- Front plate of a small camera stack. Two spring clips grip it, and it carries an optional light.
- Datum: lens axis; x sideways, y up.
- Stack: the plate's back lies 3 mm in front of the camera board and 6.5 mm above the clips' root. The clips suit a front face at 9.5 mm.
- Clips: one each side, centred on y 0, 14.5 mm wide here. At the front face they stand 29.0 mm apart when free, and should be spread 0.4 mm each.
- Camera: M2 holes at x ±10.5, y 0. Lens barrel 7.3 mm across, 5 mm high from its board.
- Light stick: two holes 25.5 mm apart, above the lens.
- When the camera looks down, a bracket passes at y −15.7.
- Payload 15 g, indoors. Hole patterns will change with later cameras, without new tooling.
- 10,000 a year.

Changing hole patterns rule out a mould, so this is a flat plate laser cut from acrylic. The stack leaves 9.5 − 6.5 = 3 mm for it, a stock sheet.

The clips set the waist: 29.0 mm plus 0.4 mm of spread each side gives 29.8 mm. Notches 15.4 mm high take the 14.5 mm clips and keep the plate from sliding up or down. Their outer corners are rounded to 0.8 mm.

The lens barrel reaches 2 mm into the plate, through a window 9 mm wide, and ends 1 mm behind the front face. The window runs on down to y −12.5.

Two 2.2 mm holes at x ±10.5 bolt the plate to the camera. The light's holes are 2.6 mm, at y 12.5, and keep 2.8 mm of sheet to the rounded top corners. The lower edge stops at y −14.6, 1.1 mm clear of the bracket.

The model, in CadQuery:

```python
"""Camera plate."""

import cadquery as cq

BOLT_HOLE_D = 2.2
CAMERA_HOLES = (21, 12.5)
MOUNT_W, MOUNT_T, MOUNT_TOP, MOUNT_BOTTOM, MOUNT_TOP_R, MOUNT_BOTTOM_R = 35.4, 3, 18, -14.6, 8, 2
CLIP_NOTCH = 15.4
CLIP_NOTCH_R = 0.8
PLATE_WAIST = 29.8
LENS_WINDOW_W = 9
LIGHT_PITCH, LIGHT_Y, LIGHT_HOLE_D = 25.5, 12.5, 2.6  # for an eight-LED stick

notches = (
    cq.Workplane("XY")
    .rarray(MOUNT_W, 1, 2, 1)
    .rect(MOUNT_W - PLATE_WAIST, CLIP_NOTCH)
    .extrude(MOUNT_T)
)

plate = (
    cq.Workplane("XY", origin=(0, MOUNT_BOTTOM, 0))
    .box(MOUNT_W, MOUNT_TOP - MOUNT_BOTTOM, MOUNT_T, centered=(True, False, False))
    .edges("|Z and >Y").fillet(MOUNT_TOP_R)
    .edges("|Z and <Y").fillet(MOUNT_BOTTOM_R)
    .cut(notches)
    .edges("|Z and (<X or >X)")
    .filter(lambda e: abs(e.Center().y) < CLIP_NOTCH / 2 + 0.1)
    .fillet(CLIP_NOTCH_R)
)

result = (
    plate.faces(">Z").workplane(origin=(0, 0, 0))
    # for the lens
    .moveTo(0, (LENS_WINDOW_W / 2 - CAMERA_HOLES[1]) / 2)
    .rect(LENS_WINDOW_W, CAMERA_HOLES[1] + LENS_WINDOW_W / 2)
    .cutThruAll()
    .pushPoints([(-CAMERA_HOLES[0] / 2, 0), (CAMERA_HOLES[0] / 2, 0)])
    .hole(BOLT_HOLE_D)
    .pushPoints([(-LIGHT_PITCH / 2, LIGHT_Y), (LIGHT_PITCH / 2, LIGHT_Y)])
    .hole(LIGHT_HOLE_D)
)
```
